We need 2,000 bodies a year for a hand-turned butterfly valve in vacuum lines (1e-7 mbar, -10 to 80 °C). Measure from where pipe axis x and stem axis y cross.

- Ends at x = ±30: KF40, Ø55, rim 3, back 15°, neck at most Ø44.5, recess Ø41.2 x 2.5. Clamps need 11 mm from each face.
- Greased stem, from +y: Ø7.96, with O-rings at y = 22.5 and 25.5 needing a Ø8 hole; Ø5.96 from y = -19 to -27; collar Ø14.8 resting at y = 31.
- Stop screw M5 x 8 at x = 10.5, head seated at y = 32.5, taking 970 N sideways. A Ø30 hub turns 0.15 above that level.
- Disc, shut: O-ring cord 2.94, middle at x = 6.5, radius 17.2. Its conical floor touches a 16.92 sphere about the origin; the metal stays within 18.92. It swings 90° about y. Squeeze 20 to 28%.
- Disc load: 110 N along x, either way.

The body must seal an offset ring that swings on a sphere of 18.39 + 1.47 = 19.86 mm radius. A Ø40 bore on the -x side clears it; the other side is Ø34. The cone between them is parallel to the ring's floor and 2.25 mm from it, which gives 23% squeeze and keeps the seat 0.25 mm off the disc's metal. A 3 mm round leads the ring in.

I turn it from 304 bar in one piece, so there is no weld or casting pore to leak. Seat and bores are cut from one end.

The drum is Ø68 x 37, leaving 11.5 mm for each clamp. A flat at y = 32.5 seats the stop screw, and a Ø15 well, 1.5 deep, takes the collar. The Ø8 hole has a tapered mouth to ease the rings in. The Ø6 pivot hole, in line with it, is blind at y = -28, with 6 mm of steel behind it, so only one stem hole needs sealing.

The part in FreeCAD (millimetres):

```python
"""Body."""

import FreeCAD as App
import Part
from FreeCAD import Vector
from math import atan2, cos, hypot, radians, sin, sqrt, tan

FLANGE_D, RIM, TAPER, NECK_D = 55, 3, 15, 44.5
RECESS_D, RECESS_DEPTH = 41.2, 2.5
FLANGE_ROOT = RIM + (FLANGE_D - NECK_D) / 2 * tan(radians(TAPER))
LENGTH = 60
FACE = LENGTH / 2
DRUM_D, DRUM_L, DRUM_CHAMFER = 68, 37, 0.8
EDGE = 0.2
LARGE_BORE, SMALL_BORE = 40, 34
HUB_SEAT = 32.5  # flat on the drum, from the bore's axis
WELL_D, WELL_DEPTH = 15, 1.5  # takes the stem's collar
WELL_FLOOR = HUB_SEAT - WELL_DEPTH
LEAD_IN_D, LEAD_IN_ANGLE = 9, 60  # eases the stem rings in
REAM_STOCK, REAM_SHORT, DRILL_POINT = 0.2, 0.5, 140
DISC_RING_D, DISC_CORD = 30, 3
RING_R, OFFSET = 17.2, 6.5  # middle of the fitted cord from the bore's axis and from the stem's
FITTED_CORD = DISC_CORD * sqrt((DISC_RING_D + DISC_CORD) / 2 / RING_R)  # thinned by 4% of stretch
GROOVE_DEPTH, DISC_GAP = 2, 0.25  # the groove's floor is parallel to the seat: 23% of squeeze anywhere on it
SEAT_ROUND = 3  # leads the ring in from the small bore
SEAT_ANGLE = atan2(OFFSET, RING_R)
FLOOR_SPHERE = hypot(OFFSET, RING_R) - FITTED_CORD / 2
DISC_SPHERE = FLOOR_SPHERE + GROOVE_DEPTH
SEAT_SPHERE = DISC_SPHERE + DISC_GAP
SEAT_FROM, SEAT_TO = ((SEAT_SPHERE - d / 2 * cos(SEAT_ANGLE)) / sin(SEAT_ANGLE) for d in (LARGE_BORE, SMALL_BORE))
TAP_DRILL = {3: 2.5, 5: 4.2, 6: 5}
STEM_D = 8
PIVOT_D = 6
STEM_TIP = -27
PIVOT_FLOOR = STEM_TIP - 1  # the tip stands clear of it
STOP_D = 5
STOP_X = 10.5
STOP_TAP, STOP_DRILL = 10.5, 12  # depths in the body


def blind_hole(d, depth, tap=0, tap_depth=0):
    """A drilled hole with its point, down from z = 0, and its thread."""
    point = d / 2 / tan(radians(DRILL_POINT / 2))
    profile = [Vector(0, 0, 0), Vector(0, 0, -depth - point), Vector(d / 2, 0, -depth)]
    if tap:
        profile += [Vector(d / 2, 0, -tap_depth), Vector(tap / 2, 0, -tap_depth), Vector(tap / 2, 0, 0)]
    else:
        profile.append(Vector(d / 2, 0, 0))
    face = Part.Face(Part.makePolygon(profile + profile[:1]))
    return face.revolve(Vector(0, 0, 0), Vector(0, 0, 1), 360)


def tapped_hole(d, tap_depth, drill_depth):
    return blind_hole(TAP_DRILL[d], drill_depth, d, tap_depth)


stop_hole = tapped_hole(STOP_D, STOP_TAP, STOP_DRILL)
stop_hole.Placement = App.Placement(Vector(STOP_X, HUB_SEAT, 0), App.Rotation(Vector(1, 0, 0), -90))

# outside of one half, from the recess to the top of the drum
outside = [
    (FACE - RECESS_DEPTH, RECESS_D / 2),
    (FACE - EDGE, RECESS_D / 2),
    (FACE, RECESS_D / 2 + EDGE),
    (FACE, FLANGE_D / 2 - EDGE),
    (FACE - EDGE, FLANGE_D / 2),
    (FACE - RIM, FLANGE_D / 2),
    (FACE - FLANGE_ROOT, NECK_D / 2),
    (DRUM_L / 2, NECK_D / 2),
    (DRUM_L / 2, DRUM_D / 2 - DRUM_CHAMFER),
    (DRUM_L / 2 - DRUM_CHAMFER, DRUM_D / 2),
]

# round between the seat and the small bore
tangent = SEAT_ROUND * tan(SEAT_ANGLE / 2)
round_from = Vector(SEAT_TO - tangent * cos(SEAT_ANGLE), SMALL_BORE / 2 + tangent * sin(SEAT_ANGLE), 0)
round_to = Vector(SEAT_TO + tangent, SMALL_BORE / 2, 0)
round_mid = Vector(SEAT_TO + tangent - SEAT_ROUND * sin(SEAT_ANGLE / 2),
                   SMALL_BORE / 2 + SEAT_ROUND * (1 - cos(SEAT_ANGLE / 2)), 0)

points = [round_to, Vector(FACE - RECESS_DEPTH, SMALL_BORE / 2, 0)]
points += [Vector(x, y, 0) for x, y in outside]
points += [Vector(-x, y, 0) for x, y in reversed(outside)]
points += [Vector(-FACE + RECESS_DEPTH, LARGE_BORE / 2, 0), Vector(SEAT_FROM, LARGE_BORE / 2, 0), round_from]
section = Part.Wire(Part.makePolygon(points).Edges + [Part.Arc(round_from, round_mid, round_to).toShape()])
body = Part.Face(section).revolve(Vector(0, 0, 0), Vector(1, 0, 0), 360)

body = body.cut(Part.makeBox(LENGTH, DRUM_D, DRUM_D, Vector(-FACE, HUB_SEAT, -DRUM_D / 2)))

down = Vector(0, -1, 0)
seat = Vector(0, HUB_SEAT, 0)
well_floor = Vector(0, WELL_FLOOR, 0)
lead_in_depth = (LEAD_IN_D - STEM_D) / 2 / tan(radians(LEAD_IN_ANGLE / 2))
for hole in (
    Part.makeCylinder(WELL_D / 2, WELL_DEPTH, seat, down),
    Part.makeCylinder(STEM_D / 2, WELL_FLOOR, well_floor, down),
    Part.makeCone(LEAD_IN_D / 2, STEM_D / 2, lead_in_depth, well_floor, down),
    Part.makeCylinder(PIVOT_D / 2, HUB_SEAT - PIVOT_FLOOR - REAM_SHORT, seat, down),
    Part.makeCylinder((PIVOT_D - REAM_STOCK) / 2, HUB_SEAT - PIVOT_FLOOR, seat, down),
    stop_hole,
):
    body = body.cut(hole)

result = body.removeSplitter()
Part.show(result)
```
